At the robot's front corner an upright motor turns a brush that flicks dirt in from the skirting. You design the piece between the motor's coupler and the bristles.

Datum: floor level on the motor's axis. The coupler is a hexagon, 12 mm across flats, from z 27 to z 52, with an M4 thread in its lower end. Above it is the motor's bracket at z 55.5, with screw heads down to z 53.9. Toward the robot's corner the skirt hangs down to z 35, and its inner face passes 18 mm from the axis.

Three bristle bundles, 120° apart, are 2.4 mm thick. Each starts 41 mm from the axis at about z 20, slopes down and touches the floor at 104 mm radius.

The motor gives 0.25 N m at 200 rpm and 0.5 N m when the brush catches. The robot crosses 15 mm sills, so anything rigid stays above z 20; what hangs lower must yield. Brushes hit chair legs all day, and hair winds up toward the motor. It is a wear part: caretakers change it with one screw. 2,000 a year for new robots.

The arms have to reach below z 20 and hit chair legs, so they must bend and come back. I mould the whole hub in TPU round the three bundles, which then need no clamps.

Each arm is 11 mm wide and 5.5 mm deep and droops to 48 mm radius, where it grips the inner 7 mm of its bundle. If one tip catches, 0.5 N m / 104 mm = 4.8 N bends the arm at the hub with 3.8 MPa, which TPU takes.

The middle is 34 mm across and starts at z 21. It narrows to 33.4 mm at the top, where the skirt comes closest and 1.3 mm is left. A hexagonal socket, 14 mm deep, takes the torque. Under it a 2.8 mm web lies between the coupler's end and a sunk washer, so one M4 screw from below holds the brush.

Round the socket a thin rim rises to z 52, 3.5 mm below the bracket. Hair has to climb over it to reach the shaft.

CAD program (build123d, mm):

```python
"""Brush hub. A screw from below holds it on the coupler's hexagon."""

import functools
from math import cos, hypot, radians, sin, sqrt, tan
from build123d import *

DRAFT = 1
BRUSH_Z = 21
BRUSH_R = 104
BRUSH_ARM_R = 48
BRUSH_ARMS = 3
BRUSH_HUB = 34
COUPLER_FLATS = 12
COUPLER_Z = 27
CLEAR = {3: 3.4, 4: 4.5, 5: 5.5, 6: 6.6}  # clearance holes
SIDES = (1, -1)
DOWN = (0, 0, -1)
FAR = 700


def slope(angle):
    return tan(radians(angle))


def facing(at, way):
    """A plane at a point, looking one way; its x lies along the product's x, or along y on the sides."""
    return Plane(at, x_dir=(0, way[0], 0) if abs(way[0]) > 0.9 else (1, 0, 0), z_dir=way)


def polygon(*corners):
    """A face through corners (u, v), or (u, v, radius) where they are rounded."""
    face = Face(Wire.make_polygon([c[:2] for c in corners]))
    for c in (c for c in corners if len(c) > 2 and c[2] > 0):
        face = face.fillet_2d(c[2], [min(face.vertices(), key=lambda v: hypot(v.X - c[0], v.Y - c[1]))])
    return face if face.normal_at().Z > 0 else -face


def oblong(u0, u1, v0, v1, r=0):
    return polygon((u0, v0, r), (u1, v0, r), (u1, v1, r), (u0, v1, r))


def upright(face, z0=-FAR, z1=FAR):
    """An outline in (x, y), drawn out along z."""
    return Solid.extrude(Plane.XY.offset(z0) * face, (0, 0, z1 - z0))


def ruled(*sections):
    return Solid.make_loft([s.outer_wire() for s in sections], ruled=True)


def drafted(plane, outline, length, angle=DRAFT):
    """outline(grow) drawn out from a plane; its sides lean in by the angle."""
    return ruled(plane * outline(0), plane.offset(length) * outline(-abs(length) * slope(angle)))


def peg(at, way, d, length, angle=DRAFT):
    return Solid.make_cone(d / 2, d / 2 - length * slope(angle), length, facing(at, way)) if angle else Solid.make_cylinder(d / 2, length, facing(at, way))


def holes(places, d, depth=12):
    """Round holes at seats, reaching depth to both sides."""
    with Locations(*places):
        Cylinder(d / 2, 2 * depth, mode=Mode.SUBTRACT)


def turned(*profile):
    """A piece of revolution about z, from its half section (radius, z)."""
    with BuildPart() as piece:
        revolve(Plane.XZ * polygon(*profile), Axis.Z)
    return piece.part


BRUSH_FACE_Z = 58.5
HUB_WEB = 2.8
BRUSH_TURNS = [Rot(0, 0, 180 + k * 360 / BRUSH_ARMS) for k in range(BRUSH_ARMS)]


def hexagon(flats):
    return polygon(*[(flats / sqrt(3) * cos(radians(a)), flats / sqrt(3) * sin(radians(a))) for a in range(0, 360, 60)])


BRUSH_LINE = ((10, 28.5), (30, 25.2), (BRUSH_ARM_R, 16))  # the arms' middle: radius, height
TUFT_LINE = ((BRUSH_ARM_R - 7, 20.4), (70, 6), (BRUSH_R, 0.95))  # the floor bends the tips up; free, they hang 7 lower


def drooping(line, t):
    """A sector of a ring whose section is an arc of even depth through three points."""
    upper, lower = ([(r, z + s * t / 2) for r, z in line] for s in SIDES)
    section = Face(Wire([Edge.make_three_point_arc(*upper), Edge.make_line(upper[2], lower[2]), Edge.make_three_point_arc(*lower[::-1]), Edge.make_line(lower[0], upper[0])]))
    return Solid.revolve(Plane.XZ * section, 100, Axis.Z).rotate(Axis.Z, -50)


@functools.cache
def make_tuft():
    with BuildPart() as tuft:
        add(drooping(TUFT_LINE, 2.4))
        add(upright(polygon((30, -2.5), (BRUSH_R + 2, -8), (BRUSH_R + 2, 8), (30, 2.5))), mode=Mode.INTERSECT)
        for y in (-4, 0, 4):
            add(upright(polygon((68, y / 2 - 0.15), (BRUSH_R + 2, y - 0.6), (BRUSH_R + 2, y + 0.6), (68, y / 2 + 0.15))), mode=Mode.SUBTRACT)
    return tuft.part


r, top, boss_r = BRUSH_HUB / 2, BRUSH_FACE_Z - 6.5, COUPLER_FLATS / 2 + 3.5
with BuildPart() as hub:
    add([turn * (drooping(BRUSH_LINE, 5.5) & upright(oblong(0, 60, -5.5, 5.5))) for turn in BRUSH_TURNS])
    add(turned((0, BRUSH_Z), (r - 2, BRUSH_Z, 6), (r, BRUSH_Z + 7), (r - 0.3, top), (0, top)))
    add(turned((0, COUPLER_Z + 14), (boss_r - 0.3, COUPLER_Z + 14), (boss_r, BRUSH_Z + 4), (r - 4, BRUSH_Z + 4, 1.5), (r - 3, top + 1), (0, top + 1)), mode=Mode.SUBTRACT)  # leaves a rim that keeps hair from the motor
    add(drafted(Plane.XY.offset(COUPLER_Z), lambda g: hexagon(COUPLER_FLATS + 2 * g), 15, -0.55), mode=Mode.SUBTRACT)
    add(peg((0, 0, COUPLER_Z - HUB_WEB), DOWN, 9.6, 4, -2), mode=Mode.SUBTRACT)
    holes([Pos(0, 0, COUPLER_Z)], CLEAR[4])
    add([turn * make_tuft() for turn in BRUSH_TURNS], mode=Mode.SUBTRACT)

result = hub.part
```
